Each finger of an air-driven glove starts with a seat on the back of the hand; this is its lower half, fixed to cloth. Take the seat's rear face as y = 0, forward positive, with the air axis 8.2 mm above the cloth. In front a bellows neck, 8.2 mm outside, enters at y = 15, with a 9.2 mm bead from y = 11.3 to 13.7. Behind, a 7.6 mm stem enters, with a 9 mm collar from y = 1.6. The upper half is a cover 15.6 mm wide, 13.2 mm inside, with a window in each side 4.5 mm long, from y = 5.25 to 9.75 and from 2.0 to 3.9 mm above the cloth. A stopcock stands upright at y = -15.7: barrel 7.6 mm, with 4.4 mm ports fore and aft that are smooth to 5.2 mm from its axis. Its plug reaches down to 2.6 mm above the cloth. The patient turns it one-handed with 0.03 N m. The bellows pushes with up to 13 N. We need 100,000 a year.

One-handed use means that the stopcock must not turn with its handle, so the saddle grows a tail, 2 mm thick and 21.4 mm long, with two forks. They grip the ports on both sides of the barrel, 8.9 mm apart, so 30 N mm becomes 3.4 N on each. Their throats are 4.0 mm wide for a 4.4 mm port, which snaps in.

I mould it in acetal, which springs well. The pocket is 9.7 mm wide and clears the bead. The end walls narrow to 7.9 mm at their inner edges, so the front one squeezes the neck and stops the bead. A lug 4 mm long on each side catches in the cover's window. The side walls end 0.3 mm below the air axis, which lets the cover be pressed past its place to latch.

Six holes of 1.4 mm take the sewing. The mould parts under the lugs, so the half that fills the forks' holes also boxes them in, and there they can't spread the 0.2 mm a side that they need. A separate blade therefore fills holes and throats: it first moves 9 mm out of the cavity with the saddle, which frees the 8.8 mm high forks, and then they spring off it.

CAD program (FreeCAD, mm):

```python
"""Base saddle. A chain's first saddle. Its tail holds the stopcock against turning, so that one hand can work it.
The origin is on the cloth under the middle of the seat, 7.5 ahead of the seat's rear face."""

import math
import FreeCAD as App
import Part
from FreeCAD import Vector

DRAFT = 1
BEAD_D = 9.2
SEAT_L = 15
SEAT_W = 15.6
SEAT_WALL = 1.2
AXIS_H = 8.2
SEAT_PLAY = 0.1
SKIRT_DRAFT = 3
SEAT_BORE, JAW_D, JAW_W = 8.3, 7.9, 0.5  # a neck on its spigot is 8.18 across, so a latched seat squeezes over a quarter of its wall
SADDLE_W, SADDLE_POCKET = SEAT_W - 2 * SEAT_WALL - 0.6, BEAD_D + 0.5
LUG_Z, LUG_H, LUG_L, LUG_OUT = 2, 1.6, 4, 0.75
LATCH_TRAVEL = 0.3  # a clip can be pressed so far past its place, to snap in
SEW_HOLE_D, SEW_PITCH = 1.4, 4.5
BARB_L = 5
SHORT_TUBE_L = 2 * BARB_L + 0.5
VALVE_D = 7.6
VALVE_ARM = 5.2  # from the plug's axis to the root of each barb
VALVE_Y = -SHORT_TUBE_L - VALVE_ARM
PORT_D, FORK_W, FORK_T, FORK_RISE, FORK_CATCH = 4.4, 7.6, 1.3, 2.6, 0.2


def tan(degrees):
    return math.tan(math.radians(degrees))


def polygon(points):
    """A closed wire through the points."""
    return Part.makePolygon(points + points[:1])


def rectangle(length, width, z):
    x, y = length / 2, width / 2
    return polygon([Vector(x, y, z), Vector(-x, y, z), Vector(-x, -y, z), Vector(x, -y, z)])


def rounded_rectangle(length, width, radius, z):
    x, y = length / 2 - radius, width / 2 - radius
    arcs = [
        Part.makeCircle(radius, Vector(cx, cy, z), Vector(0, 0, 1), start, start + 90)
        for cx, cy, start in ((x, y, 0), (-x, y, 90), (-x, -y, 180), (x, -y, 270))
    ]
    edges = []
    for arc, following in zip(arcs, arcs[1:] + arcs[:1]):
        side = Part.makeLine(arc.valueAt(arc.LastParameter), following.valueAt(following.FirstParameter))
        edges += [arc, side]
    return Part.Wire(edges)


def turned(profile):
    """A round body about y from (radius, y) points."""
    face = Part.Face(polygon([Vector(r, y, 0) for r, y in profile]))
    return face.revolve(Vector(0, 0, 0), Vector(0, 1, 0), 360)


def drafted(length, width, radius, low, high, draft=DRAFT):
    """A rounded block that narrows from z = low toward z = high."""
    inset = abs(high - low) * tan(draft)
    wires = [
        rounded_rectangle(length - 2 * less, width - 2 * less, radius, z)
        for z, less in ((low, 0), (high, inset))
    ]
    return Part.makeLoft(wires, True, True)


def sew_hole(x, y, height):
    return Part.makeCylinder(SEW_HOLE_D / 2, height, Vector(x, y, -height / 2))


def seat_bore(length):
    """The way through a seat; the inner edge of each end wall is a narrow jaw."""
    jaw = length / 2 - SEAT_PLAY - SEAT_WALL + JAW_W
    half = [(JAW_D / 2, jaw), (SEAT_BORE / 2, jaw + 0.3), (SEAT_BORE / 2, length), (0, length)]
    return turned(half + [(r, -y) for r, y in half[::-1]]).translated(Vector(0, 0, AXIS_H))


def skirt_room(width, height, length):
    """A wedge that leans as the inside of a clip's skirts does."""
    low, high = width / 2, width / 2 - height * tan(SKIRT_DRAFT)
    profile = polygon([
        Vector(-low, -length, 0),
        Vector(low, -length, 0),
        Vector(high, -length, height),
        Vector(-high, -length, height),
    ])
    return Part.Face(profile).extrude(Vector(0, 2 * length, 0))


def make_saddle(length):
    """The lower half of a seat: sewn on like a button, it cradles a bellows' neck in front and the stem behind."""
    span = length - 3 * SEAT_PLAY
    saddle = drafted(SADDLE_W + 2, span, 0.4, LUG_Z, AXIS_H - LATCH_TRAVEL)
    saddle = saddle.common(skirt_room(SADDLE_W, AXIS_H, length).translated(Vector(0, 0, LUG_Z)))
    saddle = saddle.fuse(drafted(SADDLE_W, span, 0.4, LUG_Z, 0)).removeSplitter()
    lugs = Part.makeLoft([
        rectangle(SADDLE_W + 2 * LUG_OUT, LUG_L, LUG_Z),
        rectangle(SADDLE_W - 0.4, LUG_L - 0.2, LUG_Z + LUG_H),
    ], True, True)
    saddle = saddle.fuse(lugs).removeSplitter()
    saddle = saddle.cut(drafted(SADDLE_POCKET, span - 2 * SEAT_WALL, 0.5, AXIS_H, SEAT_WALL, 0.6))
    saddle = saddle.cut(seat_bore(length))
    for x in (-SEW_PITCH / 2, SEW_PITCH / 2):
        for y in (-(length - 6.5) / 2, (length - 6.5) / 2):
            saddle = saddle.cut(sew_hole(x, y, 4 * SEAT_WALL))
    return saddle.removeSplitter()


def valve_fork():
    """A fork that snaps round one port of a stopcock."""
    throat, top = PORT_D / 2 - FORK_CATCH, AXIS_H + FORK_RISE
    fork = drafted(FORK_W, FORK_T, 0.2, LUG_Z, top, 0.6)
    catch = AXIS_H + math.sqrt((PORT_D / 2) ** 2 - throat ** 2)  # where the port's circle meets the throat
    mouth = [(throat, catch), (throat, top - 1.3), (throat + 0.7, top)]
    points = [Vector(x, -FORK_T, z) for x, z in mouth + [(-x, z) for x, z in mouth[::-1]]]
    port = Part.Arc(points[-1], Vector(0, -FORK_T, AXIS_H - PORT_D / 2), points[0]).toShape()
    profile = Part.Wire(Part.makePolygon(points).Edges + [port])
    return fork.cut(Part.Face(profile).extrude(Vector(0, 2 * FORK_T, 0)))


tail = VALVE_ARM - VALVE_Y + 0.5
saddle = make_saddle(SEAT_L)
tail_block = drafted(FORK_W + 0.6, tail + 1, 0.4, LUG_Z, 0)
saddle = saddle.fuse(tail_block.translated(Vector(0, (1 - tail - SEAT_L) / 2, 0))).removeSplitter()
valve_y = VALVE_Y - SEAT_L / 2
for side in (-1, 1):
    fork_y = valve_y + side * (VALVE_D + FORK_T) / 2
    saddle = saddle.fuse(valve_fork().translated(Vector(0, fork_y, 0)))
saddle = saddle.removeSplitter()
for side in (-1, 1):
    saddle = saddle.cut(sew_hole(0, valve_y + side * (SEW_PITCH - 1) / 2, 4 * LUG_Z))

result = saddle.removeSplitter()
Part.show(result)
```
